Design the hub that joins a rubber tyre to a small gearmotor on a classroom robot car. Distances run outward from the gearbox's face.

- Shaft: 3 mm, 2.5 over its flat, ending at 9.27. The flat starts at 1. The shaft can slide inward by 0.2.
- A bush 3.9 across stands 0.6 proud of the face. The gearbox behind it is 12 x 10, and the hub has to reach over it.
- Tyre: its middle lies at 3.3. Its bore is 24.9 across and 9.8 wide, with a recess 27.2 across on each side, out to 12.4 overall. Two opposite keyways, 1.05 deep and narrowing from 2.8 wide at the bore to 2.6 at the floor, run across the bore.
- Torque up to 41 mN·m; 22 N of radial load when a hand presses on the car.
- Pupils fit and remove it by hand, without tools.
- 6,000 a year.

Six thousand identical hubs with a D-bore and ribs suit injection moulding, in ABS. The side toward the motor is hollow, about 22 mm across at its mouth, so the rim passes over the gearbox while the tyre stays close to the shaft's bearing.

The D-bore has 0.08 mm of play and drives by its flat. Three small ribs in its outer end are crushed 0.1 mm by the last 3.5 mm of shaft. They grip it without a screw, and a hand can still pull the wheel off. The boss stops 0.1 mm from the bush. The shaft's 0.2 mm of inward play can close that gap, so the boss rubs when the wheel is pushed inward. At a friction of 0.3 and a radius of 1.9 mm, each newton of push costs 0.3 × 1.9 = 0.6 mN·m of the motor's 41, which does no harm.

Six 1 mm ribs tie the boss to a 1.4 mm rim. The tyre's bed is 25 mm across between 27.2 mm flanges, which takes two slides in the mould. Two keys carry the drive: 41 / (2 × 13) = 1.6 N each. The hollow's wall and the boss have 1° of draft.

The part in build123d (millimetres):

```python
"""Wheel hub. The axis is z, with z = 0 in the middle of the tyre and the closed face toward +z."""

import math
from build123d import *

STAND = (Align.CENTER, Align.CENTER, Align.MIN)
HANG = (Align.CENTER, Align.CENTER, Align.MAX)
DRAFT = 1
TRACK = 86
HUB_D, HUB_W, HUB_FLANGE, HUB_WALL = 27.2, 12.4, 1.3, 1.4
RIM_D = 25
RIM_KEY_W, RIM_KEY_H = 3, 1  # two keys across the bed drive the tyre
HUB_BOSS_D, HUB_RIBS, HUB_RIB_T, BORE_PLAY = 5.6, 6, 1, 0.08
HUB_FLOAT = 0.1  # from the boss to the gearbox's bush, when the hub is home on the end of the shaft's flat
CRUSH_R, CRUSH_L, CRUSH = 0.3, 3.5, 0.1  # three ribs in the bore, each crushed so far by the shaft
HUB_CAP_D, HUB_CAP_H, HUB_MARK_W, HUB_MARK_L, HUB_MARK_ANGLE, HUB_RING_D = 7.6, 0.3, 0.9, 7.2, 235, 21.5
MOTOR_FACE_X = 39.7
SHAFT_D = 3
SHAFT_FLAT = 2.5
SHAFT_L = 9.27
BUSH_H = 0.6


def d_section(diameter, over_flat):
    with BuildSketch() as section:
        Circle(diameter / 2)
        with Locations((0, over_flat - diameter / 2)):
            Rectangle(diameter, diameter, align=(Align.CENTER, Align.MIN), mode=Mode.SUBTRACT)
    return section.sketch


def rim_keys():
    top = RIM_D / 2 + RIM_KEY_H
    with BuildSketch() as keys:
        with PolarLocations(0, 2):
            Polygon((top - 2, -RIM_KEY_W / 2), (top, 0.2 - RIM_KEY_W / 2), (top, RIM_KEY_W / 2 - 0.2), (top - 2, RIM_KEY_W / 2), align=None)
    return keys.sketch


half, bed = HUB_W / 2, HUB_W / 2 - HUB_FLANGE
web = half - HUB_WALL
boss_z = MOTOR_FACE_X + BUSH_H + HUB_FLOAT - TRACK / 2
crush_z = MOTOR_FACE_X + SHAFT_L - TRACK / 2 - CRUSH_L
lean = math.tan(math.radians(DRAFT))
inside = RIM_D / 2 - HUB_WALL
with BuildPart() as hub:
    with BuildSketch(Plane.XZ):
        Polygon((0, boss_z), (HUB_BOSS_D / 2, boss_z), (HUB_BOSS_D / 2 + lean * (web - boss_z), web), (inside - lean * (web + half), web), (inside, -half),
                (HUB_D / 2 - 0.3, -half), (HUB_D / 2, -half + 0.3), (HUB_D / 2, -bed), (RIM_D / 2, -bed), (RIM_D / 2, bed), (HUB_D / 2, bed), (HUB_D / 2, half - 0.3), (HUB_D / 2 - 0.3, half),
                (HUB_RING_D / 2 + 0.2, half), (HUB_RING_D / 2, half - 0.15), (HUB_CAP_D / 2 + 0.15, half - 0.15), (HUB_CAP_D / 2, half + HUB_CAP_H), (0, half + HUB_CAP_H), align=None)
    revolve(axis=Axis.Z)
    extrude(rim_keys(), amount=bed, both=True)
    with BuildSketch(Plane.XY.offset(boss_z + 1)):  # ribs from the boss to the rim
        with PolarLocations((inside + 2) / 2 + 0.2, HUB_RIBS):
            Rectangle(inside - 2, HUB_RIB_T)
    extrude(amount=web - boss_z - 0.9, taper=-DRAFT / 2)
    with BuildSketch(Plane.XY.offset(half - 0.2)):
        with PolarLocations((HUB_MARK_L + 2) / 2, 1, HUB_MARK_ANGLE):
            SlotOverall(HUB_MARK_L - 2, HUB_MARK_W)
    extrude(amount=HUB_CAP_H + 0.2)
    extrude(d_section(SHAFT_D + BORE_PLAY, SHAFT_FLAT + BORE_PLAY / 2), amount=HUB_W, both=True, mode=Mode.SUBTRACT)  # takes the N20 gearmotor's 3 mm D-shaft
    for angle, reach in ((90, SHAFT_FLAT - SHAFT_D / 2), (210, SHAFT_D / 2), (330, SHAFT_D / 2)):
        with Locations((0, 0, crush_z)), PolarLocations(reach + CRUSH_R - CRUSH, 1, angle):
            Cylinder(CRUSH_R, half + HUB_CAP_H - crush_z, align=STAND)
            Cone(CRUSH_R / 3, CRUSH_R, 1, align=HANG)
    with Locations((0, 0, boss_z)):
        Cone(SHAFT_D / 2 + 0.3, SHAFT_D / 2 - 0.7, 1, align=STAND, mode=Mode.SUBTRACT)

result = hub.part
```
